- Joins a ball-joint housing to the front end of a camera stand's boom.
- Datum: the boom's sawn end face.
- Boom: steel tube, 16 mm outside, 14 mm bore.
- Housing: 26 mm outside, with an M20 x 1 internal thread 8 mm deep. It is screwed on by hand.
- The boom slides in a clamp whose edge begins at the tube's surface. This part must stop the boom there.
- Load: the camera head bends the joint with about 0.06 N m.
- It hangs 200 mm out from a friction joint that already holds 0.4 N m, so its weight counts.
- Indoors. No welding is available.
- 2,000 a year.

Weight at the boom's tip decides the material. In 6061 aluminium the plug weighs about 21 g. Steel would add some 40 g, or 0.08 N m, a fifth more on the friction joint.

It is turned from bar as three steps:

- A 20 mm long spigot of 14.05 mm is pressed into the 14 mm bore. Knurling and 0.05 mm of interference hold it in a bore of true size, and a chamfer starts it straight. But the bore of ordinary precision tube varies by about 0.08 mm either way, so in the widest tubes the spigot is 0.03 mm loose and the press alone does not hold it. Every spigot is therefore coated with anaerobic retaining compound before it is pressed in; this fills the gap and needs no welding. The tube's bare steel bore is degreased first, and the compound cures for a day before the housing is screwed on.
- A ring of 21 mm, 8 mm long, covers the tube's end. It stands 2.5 mm proud of the tube, so it meets the clamp and ends the travel. Twelve shallow milled flutes give the fingers a hold while the housing is screwed on.
- An M20 x 1 stud, 7 mm long, stays inside the housing's 8 mm of thread. A 2 mm relief behind the thread lets the housing seat against the ring.

The finish is black anodising.

The part in CadQuery (millimetres):

```python
"""Boom plug."""

import cadquery as cq

SPIGOT_L = 20
SPIGOT_TIGHT = 0.05  # in a bore of true size; retaining compound fills a wider one
BOOM_D = 16
BOOM_WALL = 1
SOCKET_THREAD = 20
SOCKET_THREAD_L = 7
RING_D = 21
RING_L = 8
RING_FLUTES, FLUTE_D, FLUTE_DEEP = 12, 6, 0.4

BOOM_PLUG = (BOOM_D - 2 * BOOM_WALL, RING_D, RING_L, SOCKET_THREAD, 1, SOCKET_THREAD_L)


def make_tube_end(bore, flange_d, flange_h, thread, pitch, length):
    """A knurled spigot that is pressed into the tube below z = 0, a flange, and a stud with a relief."""
    r, stud, root, tip = (bore + SPIGOT_TIGHT) / 2, thread / 2, thread / 2 - 0.7 * pitch, flange_h + length
    return (
        cq.Workplane("XZ")
        .polyline([
            (0, -SPIGOT_L), (r - 0.5, -SPIGOT_L), (r, 1 - SPIGOT_L), (r, 0),
            (flange_d / 2, 0), (flange_d / 2, flange_h),
            (root, flange_h), (root, flange_h + 2),
            (stud, flange_h + 2), (stud, tip - 0.7 * pitch), (root, tip), (0, tip),
        ])
        .close()
        .revolve(360, (0, 0, 0), (0, 1, 0))
    )


FLUTE_R = (RING_D + FLUTE_D) / 2 - FLUTE_DEEP

flutes = (
    cq.Workplane("XY")
    .polarArray(FLUTE_R, 0, 360, RING_FLUTES)
    .circle(FLUTE_D / 2)
    .extrude(RING_L)
)

plug = make_tube_end(*BOOM_PLUG).cut(flutes)

result = plug
```
